This is the middle frame of a small folding quadcopter; 300,000 are needed a year. Positions are in mm from the craft's middle, y toward the tail, z up from the floor. A top shell, 123 long and 60 wide, meets it at z 33, with screws from below at (±18.4, -30.5) and (±9, 57.5). A belly cover meets it at z 17.3, with screws at (±6.6, -36.5) and (±20.5, 51.3). A battery 28.2 wide slides in from the tail between z 17.35 and 29.95, until its front is at y -4.5, and a 28 wide circuit board lies at z 34, with screws at (±11.2, -9) and (±11.2, 32). A lamp board 21 wide stands on edge between y -55.3 and -54.5, from z 31.8 up. Front arms turn at (±25.3, -16) on a 5.2 bore, underside at z 31.5. They fold to 2° outward of straight back and open by 132°. Rear arms turn at (±27, 41.8) on a 6.2 trunnion from z 17.0 to 18.8. Each rear arm must click open against 4.8 mN·m; its root has a bead 5.3 from the axis, between z 7.4 and 10.6. The bead is 3.2 across, and at the open stop it stands 1.1 into the finger that holds it. A tilting camera's 4 × 1 O-rings sit at x ±7.8, y -50, z 17.3.

Everything hangs from or stands on one level, so the frame is a 1.0 mm deck at z 30.2, with the board above and the battery below. At this volume it is injection moulded in ABS, which also gives the spring fingers some flex. Two keel walls under the deck form the battery tunnel, with at least 0.28 mm free on each side.

The rear pivots lie far out and low. Sloping haunches reach out to them, and a ring hangs down over each trunnion, with a bore of 6.47 mm at its mouth and 6.44 mm at the trunnion's top. Beside it hangs the detent finger, 15.4 mm long, 9 mm wide at its root and 4 mm at its tip. The round bead and the finger's round nose meet at a slant, and the push between them passes 3.0 mm from the axis, so it has to be 4.8 / 3.0 = 1.6 N. Even a leaf 4 mm wide and 2.3 mm thick all the way gives 3 × 2300 × 4.06 / 15.4³ = 7.7 N/mm, so 0.2 mm of bend is enough. The bead stands 1.1 mm into the finger, of which the pivot's play takes about 0.1 mm, so the arm stays open. At the front, hollow 5.0 mm pegs stand on the deck with a thrust pad round each.

Half seats of 5.65 mm diameter squeeze the camera's O-rings. Slits 1.1 mm wide in keel and deck let plugged motor leads be laid in from the side.

The model, in CadQuery:

```python
"""Lower body."""

from math import cos, radians, sin, tan
import cadquery as cq

WALL = 1.0
THIN = 0.9  # arm covers and belly
DRAFT = 1.0
RIB_DRAFT = 0.6
PLAY = 0.3  # between mouldings that pass each other
KEEL_SEAM = 17.3  # belly cover to lower body
DECK = 30.2  # underside of the deck, which roofs the battery
DECK_TOP = DECK + WALL
SEAM = 33.0  # lower body to top shell
SHELL_TOP = 48.0
RIM = [(0, -61.4), (16.9, -59.4), (27.6, -45.9), (30.2, -6.6), (20.3, 2.1), (19.9, 34.3), (17.5, 55.2), (15.9, 59.6), (12.9, 61.5), (0, 61.9)]
EDGE = 0.7
NOSE_W = 9.4
BAY = -43.4  # back wall of the camera bay
KEEL_W = 15.5
KEEL = [(NOSE_W, -57.5), (NOSE_W, BAY), (KEEL_W, -32), (KEEL_W, 55.5)]
HIP_FRONT, HIP_BACK = 34.5, 55.0
HIP = [(30, HIP_FRONT), (33.3, 38.5), (33.3, 46), (25, HIP_BACK)]  # the ear that carries a rear arm
HIP_TOP = [(20.1, 34.3), (19.75, 38.5), (18.95, 46), (17.75, 55.2)]
HIP_EAVE = 19.0
CHEEK = 2.1
SHELL_SCREWS = [(18.4, -30.5), (-18.4, -30.5), (9, 57.5), (-9, 57.5)]
BELLY_SCREWS = [(6.6, -36.5), (-6.6, -36.5), (20.5, 51.3), (-20.5, 51.3)]
BODY_PILOT, SMALL_PILOT = 1.35, 1.1
BODY_CLEAR = 2.0
BOSS_D = 3.6
DRIVER_D = 4.1  # counterbores take a PH0 blade
TOWER_PLATE = 1.1
TOWER_SOCKET = 0.8
SHELL_SEAT = DECK + 1.8
BELLY_SEAT = KEEL_SEAM - TOWER_SOCKET - TOWER_PLATE
FRONT_HINGE = (25.3, -16.0, 31.5)
FRONT_FOLDED = 88.0
FRONT_SWING = -132
REAR_HINGE = (27.0, 41.8, 6.5)
ARM_W = 10.4
ROOT_H = 6.8  # a front arm, where it passes under the shoulder
TRUNNION_D = 6.2
PEG_D = 5.0  # lower pivot
PIVOT_PLAY = 0.2
LEAD_NOTCH = 255  # the way that the leads leave a trunnion
LEAD_HOLE = (16.9, 37.4)  # the rear leads come up through the deck
LEAD_SLIT = 1.1  # a plugged lead is laid in from the side, through the root, the keel and the deck
NOSE_R, NOSE_H, NOSE_PROUD, FINGER_FACE = 1.5, 6, 0.5, 5.45  # the finger's nose, and its distance from the hinge axis
FINGER_TIP_W = 4
REAR_FINGER = (9, 2.3, 23.0)
JAMB_T = 1.5
FRONT_JAMB = (6.5, 10.5)
THRUST_R = 5.1
TILT_AT = (0, -50, KEEL_SEAM)
CAMERA_HALF = 6.5
STUB_D = 4.0
RING_CORD, RING_AT, RING_SEAT = 1.0, 7.8, 5.65  # O-rings 4 x 1 on the stubs, squeezed 17%, keep the tilt set
FLEX_NECK = 6  # a camera's flex widens to its socket's 10.5 only for its last 5
BOARD_T = 0.8
FLIGHT_Z = 34.0
FLIGHT_SCREWS = [(11.2, -9), (-11.2, -9), (11.2, 32), (-11.2, 32)]
LEDGE_X, LEDGE_ENDS = 12.4, (-32, -18)  # ribs under the sockets at the flight board's front
SWITCH_Y = 5.2
LAMP_AT = (0, -54.5, DECK_TOP + 0.6)
PACK_ENDS = (-4.5, 61.5)
CHARGE_Z = 24.2
POLE_Z = CHARGE_Z + BOARD_T + 2


def polar(at, radius, angle):
    return (at[0] + radius * cos(radians(angle)), at[1] + radius * sin(radians(angle)))


def both_sides(half):
    """The whole plan of a half plan, anticlockwise."""
    return [*half, *[(-x, y) for x, y in half[::-1] if x]]


def inset(points, by):
    """An anticlockwise polygon with its edges moved inward, all alike or each by its own amount."""
    count, moved = len(points), []
    by = by if isinstance(by, list) else [by] * count
    normals = [cq.Vector(a[1] - b[1], b[0] - a[0]).normalized() for a, b in zip(points, [*points[1:], points[0]])]
    for k, (x, y) in enumerate(points):
        m, n = normals[k - 1], normals[k]
        cross = m.x * n.y - m.y * n.x
        moved.append((x + (by[k - 1] * n.y - by[k] * m.y) / cross, y + (by[k] * m.x - by[k - 1] * n.x) / cross))
    return moved


def stack(*levels):
    """A faceted solid through polygons, each given as (points, z)."""
    wires = [cq.Wire.makePolygon([cq.Vector(x, y, z) for x, y in points], close=True) for points, z in levels]
    return cq.Workplane(obj=cq.Solid.makeLoft(wires, True))


def slab(points, root, tip, draft=DRAFT):
    """A polygon at the level root that narrows toward the level tip."""
    return stack((points, root), (inset(points, abs(tip - root) * tan(radians(draft))), tip))


def rib(x0, x1, y0, y1, root, tip, draft=RIB_DRAFT):
    """A block with these sizes at its tip, which widens toward its root."""
    (x0, x1), (y0, y1) = sorted((x0, x1)), sorted((y0, y1))
    return slab([(x0, y0), (x1, y0), (x1, y1), (x0, y1)], tip, root, -draft)


def post(at, d, root, tip, draft=RIB_DRAFT):
    """A round post or core pin of diameter d at its tip, which widens toward its root."""
    height = abs(tip - root)
    base, up = cq.Vector(at[0], at[1], root), cq.Vector(0, 0, 1 if tip > root else -1)
    if draft:
        solid = cq.Solid.makeCone(d / 2 + height * tan(radians(draft)), d / 2, height, base, up)
    else:
        solid = cq.Solid.makeCylinder(d / 2, height, base, up)
    return cq.Workplane(obj=solid)


def plan(half, z, by=0.0):
    """A plan of the top shell, moved inward by so much, with arcs for nose and tail."""
    (_, nose), *side, (_, tail) = inset(both_sides(half), by)[:len(half)]
    other = [(-x, y) for x, y in side]
    outline = cq.Workplane("XY", origin=(0, 0, z)).moveTo(*other[0]).threePointArc((0, nose), side[0])
    for point in side[1:]:
        outline = outline.lineTo(*point)
    outline = outline.threePointArc((0, tail), other[-1])
    for point in other[-2:0:-1]:
        outline = outline.lineTo(*point)
    return outline.close()


def left_and_right(shape):
    return shape.mirror("YZ", union=True)


def sweep_room(hinge, folded, swing, root, tip):
    """The sector that an arm passes through, between two levels."""
    first, last = sorted((folded, folded + swing))
    middle, side = (first + last) / 2, ARM_W / 2 + PLAY
    apex = polar(hinge, -side / sin(radians(abs(swing) / 2)), middle)
    return slab([apex, polar(apex, 24, first), polar(apex, 34, middle), polar(apex, 24, last)], tip, root, -DRAFT)


def jambs(hinge, folded, swing, along, level, end):
    """The two plates that an arm's sides meet, folded and open"""
    turn, face = 1 if swing > 0 else -1, ARM_W / 2 + 0.01
    return [
        rib(*along, side * face, side * (face + JAMB_T), end, level, -RIB_DRAFT)
        .rotate((0, 0, 0), (0, 0, 1), angle)
        .translate((hinge[0], hinge[1], 0))
        for angle, side in ((folded, -turn), (folded + swing, turn))
    ]


def detent_finger(hinge, size, top):
    """A tapered leaf that hangs inboard of a hinge. Its tip is set back to leave a round nose, which the arm's beads click past"""
    (width, thickness, root), x, y, tip = size, hinge[0] - FINGER_FACE, hinge[1], hinge[2] + THIN + 0.2
    knee, lean = tip + NOSE_H, tan(radians(RIB_DRAFT))
    levels = []
    for z in (tip, knee, root, top):
        face, back = x - NOSE_PROUD if z == tip else x + 0.1 + (z - knee) * lean, x - thickness - (z - tip) * lean
        half = (FINGER_TIP_W + (width - FINGER_TIP_W) * min((z - tip) / (root - tip), 1.02)) / 2
        levels.append(([(back, y - half), (face, y - half), (face, y + half), (back, y + half)], z))
    nose = post((x - NOSE_R, y), 2 * NOSE_R, knee, tip).intersect(
        rib(x - 2 * NOSE_PROUD, x + 1, y - NOSE_R - 1, y + NOSE_R + 1, top, tip - 1, 0)
    )
    return stack(*levels).union(nose)


def trunnion_ring(hinge, face, root, notch):
    """The upper bearing of a hinge, notched for the motor leads"""
    lead_way = rib(0, 6, -1.1, 1.1, face, root).rotate((0, 0, 0), (0, 0, 1), notch).translate((hinge[0], hinge[1], 0))
    return (
        post(hinge, TRUNNION_D + 2.2, root, face)
        .cut(post(hinge, TRUNNION_D + PIVOT_PLAY, face, face + 2.6, 0))
        .cut(post(hinge, TRUNNION_D, face, root))
        .cut(lead_way)
    )


def pivot_peg(hinge, floor):
    """The lower bearing of a hinge: a thrust pad and a hollow peg"""
    pad, top, r = hinge[2] - 0.1, hinge[2] + 1.9, PEG_D / 2
    return (
        cq.Workplane("XZ")
        .moveTo(r - WALL, floor)
        .lineTo(THRUST_R, floor)
        .lineTo(THRUST_R, pad)
        .lineTo(r, pad)
        .lineTo(r, top - 0.3)
        .lineTo(r - 0.3, top)
        .lineTo(r - WALL, top)
        .close()
        .revolve(360, (0, 0, 0), (0, 1, 0))
        .translate((hinge[0], hinge[1], 0))
    )


def tower(at, floor, seat):
    """A screw's hollow tower, and what is cored out of it: counterbore, hole and a socket for the boss above"""
    top = seat + TOWER_PLATE + TOWER_SOCKET
    cores = [post(at, DRIVER_D, floor - 1, seat), post(at, BODY_CLEAR, seat, top, 0), post(at, BOSS_D + 0.2, top, top - TOWER_SOCKET, 0)]
    return post(at, DRIVER_D + 2 * THIN, floor, top), cores


def haunch(depth=0.0):
    """The sloping bracket from the deck down to a rear hinge, or what lies so deep under its skin."""
    eave = [(KEEL_W - 0.4, HIP_FRONT), *HIP, (KEEL_W - 0.4, HIP_BACK)]
    top = [(KEEL_W - 0.4, HIP_TOP[0][1]), *HIP_TOP, (KEEL_W - 0.4, HIP_TOP[-1][1])]
    low, high = [depth, depth, depth, depth, depth, 0], [depth, *[1.55 * depth] * 3, depth, 0]
    return stack((inset(eave, low), KEEL_SEAM), (inset(eave, low), HIP_EAVE - depth / 2), (inset(top, high), DECK + (0 if depth else 0.3)))


def stub_seats():
    """The seats of the camera's O-rings, and the holes for its stubs in the lips outside them"""
    lip = RING_AT + RING_CORD / 2 + 0.1
    return (
        post((0, 0), RING_SEAT, -lip, lip, 0)
        .union(post((0, 0), STUB_D + PLAY, -NOSE_W - 1, NOSE_W + 1, 0))
        .rotate((0, 0, 0), (0, 1, 0), 90)
        .translate(TILT_AT)
    )


def window(at, width, length, corner):
    """A rounded opening through the deck."""
    return cq.Workplane("XY", origin=(at[0], at[1], DECK)).rect(width, length).extrude(WALL).edges("|Z").fillet(corner)


def make_hip():
    """A rear hinge's bracket, with all that hangs in it."""
    boss_end = BELLY_SEAT + TOWER_PLATE
    outside = rib(0, 40, 30, 60, DECK + 1, KEEL_SEAM, 0).cut(haunch(WALL / 2))
    finger_web = rib(KEEL_W - 0.4, REAR_HINGE[0] - FINGER_FACE - 1, REAR_HINGE[1] - 0.5, REAR_HINGE[1] + 0.5, DECK, REAR_FINGER[2] + 0.3)
    x, y = BELLY_SCREWS[2]
    boss_web = rib(x - 1.4, x + 1.4, y, HIP_BACK - 0.6, DECK, KEEL_SEAM + 0.1)
    hip = haunch().cut(haunch(1.2 * WALL))
    for hanging in (
        trunnion_ring(REAR_HINGE, KEEL_SEAM - 0.15, DECK, LEAD_NOTCH),
        detent_finger(REAR_HINGE, REAR_FINGER, DECK),
        finger_web,
        post((x, y), BOSS_D, DECK, boss_end),
        boss_web,
    ):
        hip = hip.union(hanging.cut(outside))
    return hip


def make_lower_body():
    keel, tunnel = both_sides(KEEL), KEEL_W - WALL
    room = both_sides([(NOSE_W - 0.7, BAY + WALL), (tunnel, -31.7), (tunnel, 62)])
    boss_end = BELLY_SEAT + TOWER_PLATE

    # they locate the top shell
    tabs = (
        plan(RIM, DECK_TOP, WALL - 0.2).extrude(SEAM - DECK_TOP)
        .union(plan(RIM, SEAM, WALL + 0.25).extrude(1.0))
        .cut(plan(RIM, DECK_TOP, 2 * WALL + 0.15).extrude(4))
        .intersect(rib(-35, 35, -42, -37, DECK, SEAM + 2, 0).union(rib(-35, 35, 8, 13, DECK, SEAM + 2, 0)))
    )

    hinge = pivot_peg(FRONT_HINGE, DECK_TOP)
    for jamb in jambs(FRONT_HINGE, FRONT_FOLDED, FRONT_SWING, FRONT_JAMB, DECK_TOP, SEAM):
        hinge = hinge.union(jamb)
    hinge = hinge.intersect(plan(RIM, DECK, WALL / 2).extrude(SHELL_TOP - DECK))

    # deck and rim
    body = plan(RIM, DECK).extrude(SEAM - DECK).edges("|Z").fillet(EDGE)
    body = body.cut(plan(RIM, DECK_TOP, WALL).extrude(SEAM - DECK_TOP))
    body = body.cut(left_and_right(sweep_room(FRONT_HINGE, FRONT_FOLDED, FRONT_SWING, DECK_TOP, FRONT_HINGE[2] + ROOT_H + 0.4)))
    body = body.union(tabs)

    # keel walls, with the battery tunnel and the camera bay
    body = body.union(slab(keel, KEEL_SEAM, DECK, -RIB_DRAFT))
    body = body.cut(slab(room, KEEL_SEAM, DECK, RIB_DRAFT))
    body = body.cut(rib(CHEEK - NOSE_W + 0.1, NOSE_W - CHEEK - 0.1, KEEL[0][1] + WALL + 0.1, BAY - 0.15, KEEL_SEAM, DECK))
    body = body.cut(rib(CHEEK - NOSE_W + 0.05, NOSE_W - CHEEK - 0.05, -60, -50, KEEL_SEAM, KEEL_SEAM + CAMERA_HALF + 0.02))
    body = body.cut(rib(-FLEX_NECK / 2 - 1, FLEX_NECK / 2 + 1, BAY - 1, BAY + 2, KEEL_SEAM, KEEL_SEAM + 5))
    body = body.cut(stub_seats())
    body = body.union(left_and_right(make_hip()))
    body = body.cut(left_and_right(rib(tunnel - 0.5, LEAD_HOLE[0], LEAD_HOLE[1] - LEAD_SLIT / 2, LEAD_HOLE[1] + LEAD_SLIT / 2, KEEL_SEAM, DECK)))
    for at in BELLY_SCREWS[:2]:
        body = body.union(post(at, BOSS_D, DECK, boss_end))
    for at in BELLY_SCREWS:
        body = body.cut(post(at, BODY_PILOT - 0.1, boss_end, boss_end + 6))

    # the battery's stops, and the rib behind its plug
    body = body.union(left_and_right(rib(11.5, tunnel + 0.4, PACK_ENDS[0] - 1.3, PACK_ENDS[0] - 0.15, DECK, KEEL_SEAM + 3)))
    body = body.union(rib(-5, 5, PACK_ENDS[0] - 5, PACK_ENDS[0] - 4, DECK, POLE_Z - 2))

    # front hinges
    body = body.union(left_and_right(hinge))

    # seats of the flight board, the lamp board and the lens
    for at in FLIGHT_SCREWS:
        body = body.union(post(at, 3.2, DECK_TOP, FLIGHT_Z))
    for at in FLIGHT_SCREWS:
        body = body.cut(post(at, SMALL_PILOT, DECK, FLIGHT_Z, 0))
    body = body.union(rib(-KEEL_W, KEEL_W, SWITCH_Y - 3.1, SWITCH_Y - 2.1, DECK_TOP, FLIGHT_Z))  # takes the push on the button
    body = body.union(rib(-LEDGE_X - WALL, LEDGE_X + WALL, LEDGE_ENDS[0], LEDGE_ENDS[0] + WALL, DECK_TOP, FLIGHT_Z))
    body = body.union(left_and_right(rib(LEDGE_X, LEDGE_X + WALL, *LEDGE_ENDS, DECK_TOP, FLIGHT_Z)))
    body = body.union(left_and_right(rib(8.5, 9.5, -58.3, LAMP_AT[1] + 2.2, DECK_TOP, LAMP_AT[2] + 3)))
    body = body.cut(rib(-11, 11, LAMP_AT[1] - BOARD_T - 0.1, LAMP_AT[1] + 0.1, SHELL_TOP, LAMP_AT[2], 0))
    for at in SHELL_SCREWS:
        outside, cores = tower(at, DECK, SHELL_SEAT)
        body = body.union(outside)
        for core in cores:
            body = body.cut(core)

    # windows for the leads and the battery's plug, and under the board
    for y, width, length in ((-37.5, 8, 7), (-21.5, 22, 17), (PACK_ENDS[0] + 0.5, 15, 8.8), (16, 22, 24), (44, 22, 16)):
        body = body.cut(window((0, y), width, length, 1))
    for at in (LEAD_HOLE, (-LEAD_HOLE[0], LEAD_HOLE[1])):
        body = body.cut(window(at, 2.4, 3.6, 0.8))
    slit = cq.Workplane("XY", origin=(0, LEAD_HOLE[1], DECK)).rect(2 * LEAD_HOLE[0], LEAD_SLIT).extrude(WALL)
    return body.cut(slit)


result = make_lower_body()
```
